Coils in a frame on the finger pad are driven from a circuit board behind the nail. This lead carries the eight tracks between them, round one side of the finger.

- Datum: middle of the frame's underside; y across the finger, z away from the pad. Lead, board and strap are tilted together by 3° about y.
- Frame: side face at y = 7.0, from z = 0 to 1.5. Wires are soldered to the lead there.
- Board: 0.22 thick. Its skin-side face runs from y −6.9, z −12.85 to an edge at y 3.0, z −17.1. Eight pads lie on the other face, their middles 1.0 inside that edge. They fill nine places at 0.87 pitch, centred on x = 0, of which the third, at x = −1.73, is empty.
- Finger: this side is round, about 6.9 in radius, centred at y 1.05, z −10.3.
- Tracks: 0.1 wide at 0.21 pitch, with a margin of 0.05 outside them.
- Magnet: 5.0 along x and 8.0 along y, centred under the frame from z = −0.2 to −3.2.
- The frame may sit 0.5 mm higher or lower on each wearer.
- A 10.2 mm wide strap covers the lead.
- 100 a year.

Eight tracks have to hug a finger and still let the frame move, so I use PET film, 0.05 mm thick. It is etched and cut flat, then formed warm and coated.

The path is 21.8 mm long: off the board round a 1.5 mm bend, round the finger at 6.95, then up to the frame's side, where it ends at z = 1.3. The eight lands take nine places at 0.87 pitch, with the third left empty, and make the ribbon and the head 7.8 mm wide, which stays under the strap. The film laps 0.6 over the board and stops short of the pads, so the bare copper lands run on 0.7 past its end.

A full-width film would buckle or pull when the frame is set 0.5 mm up or down. On the free run beside the magnet, about 8 mm, I therefore split it into three strands at 2.6 pitch. Each has three horseshoe waves of 0.65 radius, which put 5.6 mm of film into every 2.2 mm of length.

One strand carries two tracks and is 0.41 wide; the others carry three, 2 × 0.21 + 0.1 + 2 × 0.05 = 0.62. PET bears little soldering heat, so those joints need testing.

The model, in build123d:

```python
"""Coil lead. The wavy, stretchable circuit that runs round the far side of the finger: one film, with eight tracks etched on its outer face and covered but for their lands.

Only the film is drawn, from the middle of the frame's underside and before the 3° tilt.
"""

import math
from build123d import *

GLUE = 0.02
DECK_W = 14.0
BOARD_T = 0.22
BOARD_NEAR, BOARD_FAR = 4.8, -6.0  # its edges, from the middle of the chips' field
BOARD_EDGE = (-6.9, -12.85)
BOARD_ROLL = 23
LEAD_T, LEAD_R, LEAD_SWEEP, LEAD_WAVES, LEAD_STUB = 0.05, 0.65, 245, 3, 1.0
LEAD_X, LEAD_PITCH = -2.6, 2.6  # the second and third strand lie behind the magnet
LEAD_LANES = ((-1, 0), (-1, 0, 1), (-1, 0, 1))  # each strand's tracks: round coil; middle coil and thermistor; thermistor and outer coil
TRACK_W = 0.1
TRACK_PITCH = 0.21
TRACK_EDGE = 0.05
LAND_PITCH = LEAD_PITCH / 3
LEAD_LAP, LEAD_FOOT, LEAD_TOP, LEAD_ROOT = 0.6, 0.7, 1.3, 0.6  # the strands' roots lie LEAD_ROOT clear of the bends
LEAD_HEEL_R, LEAD_SIDE, LEAD_NECK = 1.5, (1.05, -10.3, 6.95), (-0.1, 3.0)  # bends: off the board, round the finger (y, z, radius), up to the deck (z, radius)
STRANDS = range(3)


def polar(radius, degrees):
    return Vector(radius * math.cos(math.radians(degrees)), radius * math.sin(math.radians(degrees)))


class Way:
    """A plane path of straights and tangent bends: runs of (length, radius), radius 0 for a straight and negative for a right turn."""

    def __init__(self, start, heading, runs):
        self.runs, self.marks = runs, [(0.0, Vector(start), heading)]
        for length, radius in runs:
            self.marks.append((self.marks[-1][0] + length, *self.step(*self.marks[-1][1:], length, radius)))
        self.length, self.end = self.marks[-1][:2]

    @staticmethod
    def step(point, heading, length, radius):
        if not radius:
            return point + polar(length, heading), heading
        turned = heading + math.degrees(length / radius)
        return point + polar(radius, heading + 90) - polar(radius, turned + 90), turned

    def at(self, s, left=0.0):
        """The point s along the way and so far to its left, and the heading there."""
        k = max([0] + [k for k in range(len(self.runs)) if self.marks[k][0] <= s])
        point, heading = self.step(*self.marks[k][1:], s - self.marks[k][0], self.runs[k][1])
        return point + polar(left, heading + 90), heading

    def edges(self, left=0.0):
        spans = [[self.at(s + length * f, left)[0] for f in (0, 0.5, 1)] for (s, *_), (length, _) in zip(self.marks, self.runs)]
        return [Edge.make_three_point_arc(*p) if radius else Edge.make_line(p[0], p[2]) for p, (_, radius) in zip(spans, self.runs)]

    def band(self, width, left=0.0):
        sides = (left + width / 2, left - width / 2)
        caps = [Edge.make_line(*[self.at(s, side)[0] for side in sides]) for s in (0, self.length)]
        return Face(Wire(self.edges(sides[0]) + self.edges(sides[1]) + caps))


def belt(pulleys):
    """The way from the first point round the circles (x, y, radius) to the last point."""
    runs, headings = [], []
    for (x0, y0, r0), (x1, y1, r1) in zip(pulleys, pulleys[1:]):
        straight = math.sqrt((x1 - x0) ** 2 + (y1 - y0) ** 2 - (r1 - r0) ** 2)
        headings.append(math.atan2(y1 - y0, x1 - x0) - math.atan2(r1 - r0, straight))
        if r0:
            runs.append((abs(r0) * (math.copysign(1, r0) * (headings[-1] - headings[-2]) % math.tau), r0))
        runs.append((straight, 0))
    return Way(pulleys[0][:2], math.degrees(headings[0]), runs)


def wave_pitch(radius, sweep):
    return 4 * radius * math.sin(math.radians(sweep / 2))


def waves(radius, sweep, count, first=0, last=0):
    """The runs of a stretchable strand's horseshoe waves, from crest to crest. The first crest and the last trough may sweep further, which turns the strand."""
    sweeps = [sweep / 2 + first, *[sweep] * (2 * count - 2), sweep + last, sweep / 2]
    return [(abs(radius) * math.radians(angle), radius if k % 2 else -radius) for k, angle in enumerate(sweeps)]


def off_board(y, height):
    """(y, z) across the finger of a point that stands so high over the board's underside, at the board's own y."""
    return tuple(Vector(BOARD_EDGE) + polar(BOARD_NEAR - y, -BOARD_ROLL) + polar(height, -90 - BOARD_ROLL))[:2]


LEAD_LIFT = BOARD_T + GLUE + LEAD_T / 2  # the coil lead's middle surface, over the board's underside
LEAD_HEEL = off_board(BOARD_FAR + LEAD_LAP - LEAD_FOOT, LEAD_LIFT - LEAD_HEEL_R)


class LeadLayer:
    """A layer of the coil lead. Its way runs from the board to the deck, out from the film's middle surface, and begins so far before the film's foot.

    In its flat, x is the distance along that way and y lies along the finger. The wavy strand runs from head to foot, on the free run beside the magnet.
    """

    def __init__(self, thickness, out, before):
        y = DECK_W / 2 + GLUE + LEAD_T / 2
        self.way = belt([(*off_board(BOARD_FAR + LEAD_LAP + before, LEAD_LIFT + out), 0), (*LEAD_HEEL, LEAD_HEEL_R + out), (*LEAD_SIDE[:2], LEAD_SIDE[2] + out),
                         (y + LEAD_NECK[1], LEAD_NECK[0], out - LEAD_NECK[1]), (y + out, LEAD_TOP, 0)])
        self.thickness, self.foot, self.head = thickness, self.way.marks[4][0] + LEAD_ROOT, self.way.marks[5][0] - LEAD_ROOT
        rest = self.head - LEAD_STUB - LEAD_WAVES * wave_pitch(LEAD_R, LEAD_SWEEP) - self.foot
        self.strand = Way((self.head, 0), 180, [(LEAD_STUB, 0), *waves(-LEAD_R, LEAD_SWEEP, LEAD_WAVES), (rest, 0)])

    def formed(self, flat):
        """The flat, folded round the finger run by run."""
        with BuildPart() as layer:
            for (s, point, heading), (length, radius) in zip(self.way.marks, self.way.runs):
                with BuildSketch(mode=Mode.PRIVATE) as run:
                    add(flat.moved(Location((-s, 0))))
                    Rectangle(length, 2 * DECK_W, align=(Align.MIN, Align.CENTER), mode=Mode.INTERSECT)
                box, along = run.sketch.bounding_box(), polar(1, heading)
                if radius:
                    with BuildSketch(Plane.YZ.offset(box.center().Y)):
                        add(Way(point, heading, [(length, radius)]).band(self.thickness))
                    extrude(amount=box.size.Y / 2, both=True)
                else:
                    with BuildSketch(Plane((0, point.X, point.Y), (0, along.X, along.Y), (0, along.Y, -along.X))):
                        add(run.sketch)
                    extrude(amount=self.thickness / 2, both=True)
        return layer.part


FILM_LAYER = LeadLayer(LEAD_T, 0, 0)
LEAD_XS = [LEAD_X + k * LEAD_PITCH for k in STRANDS]
LAND_XS = [x + lane * LAND_PITCH for x, lanes in zip(LEAD_XS, LEAD_LANES) for lane in lanes]
LEAD_W = LAND_XS[-1] - LAND_XS[0] + LAND_PITCH


def film_flat():
    """The coil lead's film: a wavy band under each strand's tracks, between the ribbon that lies round the finger and the head."""
    with BuildSketch() as flat:
        for x, lanes in zip(LEAD_XS, LEAD_LANES):
            with Locations((0, x)):
                add(FILM_LAYER.strand.band((len(lanes) - 1) * TRACK_PITCH + TRACK_W + 2 * TRACK_EDGE, -sum(lanes) / len(lanes) * TRACK_PITCH))
        for start, end in ((0, FILM_LAYER.foot), (FILM_LAYER.head, FILM_LAYER.way.length)):
            with Locations((start, LEAD_XS[1])):
                Rectangle(end - start, LEAD_W, align=(Align.MIN, Align.CENTER))
    return flat.face()


result = FILM_LAYER.formed(film_flat())
```
